This plate closes the cable end of a small instrument case made of two half shells. Dimensions are from the plate's centre: y along the long side, z along the short side, across the shells' seam.

- Case end: 64 × 41 mm with 3.2 mm corners; the plate may not stand out past it.
- Four 2.9 mm screws go into the shells at y ±28.8, z ±17.3. The shells try to part along z with up to 140 N at y −28.8, and the plate must prevent it.
- Cable socket: 13.5 mm along y, 16.5 along z, centred at y 18.55, z −6.5. Its face is flush with the plate's outside, and it moves slightly with its board.
- An M3 screw at y 18.55, z 8.5 anchors the board and brings in 50 N from the cable plug. It also earths the board to the plate.
- Indoor use; 3,000 a year.

A flat part with a few openings suits laser cutting from sheet, with no tool to pay for. I use 5052-H32, 1.9 mm thick, tumbled to take off the burrs and left bare so that the M3 screw's joint conducts.

The screw openings do two jobs. Across the seam they are 3.0 mm for a 2.9 mm screw, so the shanks hold the shells together. Along y they are 3.4 mm, which forgives errors in the shells. At 140 N the shank bears on the slot with 140 / (2.9 × 1.9) = 25 MPa. The 1.7 mm of metal beyond the slot shears at about 22 MPa, which is low for this alloy.

The socket's window is 14 × 17 mm, leaving 0.25 mm all round for the board's movement. The M3 hole is 3.4 mm, with 4.8 mm of plate between it and the window.

The part in CadQuery (millimetres):

```python
"""Connector plate. The case's y (long side) is x here, and its z (short side) is y; the outside face is z = 0."""

import cadquery as cq

CASE_H = 64
CASE_D = 41
CORNER_R = 3.2
PLATE_T = 1.9
SLOT_Y = 11
SCREW_INSET = 3.2
SCREW_SLOT = (3.4, 3)  # close across the seam, so that the shanks hold it shut
SCREW_GRID = (CASE_H - 2 * SCREW_INSET, CASE_D - 2 * SCREW_INSET, 2, 2)
BOARD_T = 1.6
MAIN_Y = SLOT_Y - BOARD_T / 2
JACK_W = 16.5
JACK_H = 13.5
JACK_PLAY = 0.25
WINDOW_R = 0.4
JACK_Y, JACK_DROP = MAIN_Y + BOARD_T + JACK_H / 2, 6.5  # the socket's middle; the drop is from the seam toward the case's -z
EARTH_RISE = 8.5
EARTH_HOLE = 3.4


def make_blank_plate():
    return (
        cq.Workplane("XY")
        .box(CASE_H, CASE_D, PLATE_T, centered=(True, True, False))
        .edges("|Z")
        .fillet(CORNER_R)
        .faces(">Z")
        .workplane(origin=(0, 0, 0))
        .rarray(*SCREW_GRID)
        .slot2D(*SCREW_SLOT)
        .cutThruAll()
    )


window = (
    cq.Workplane("XY", origin=(JACK_Y, -JACK_DROP, 0))
    .box(JACK_H + 2 * JACK_PLAY, JACK_W + 2 * JACK_PLAY, PLATE_T, centered=(True, True, False))
    .edges("|Z")
    .fillet(WINDOW_R)
)

result = (
    make_blank_plate()
    .cut(window)
    .faces(">Z")
    .workplane(origin=(0, 0, 0))
    .pushPoints([(JACK_Y, EARTH_RISE)])
    .hole(EARTH_HOLE)
)
```
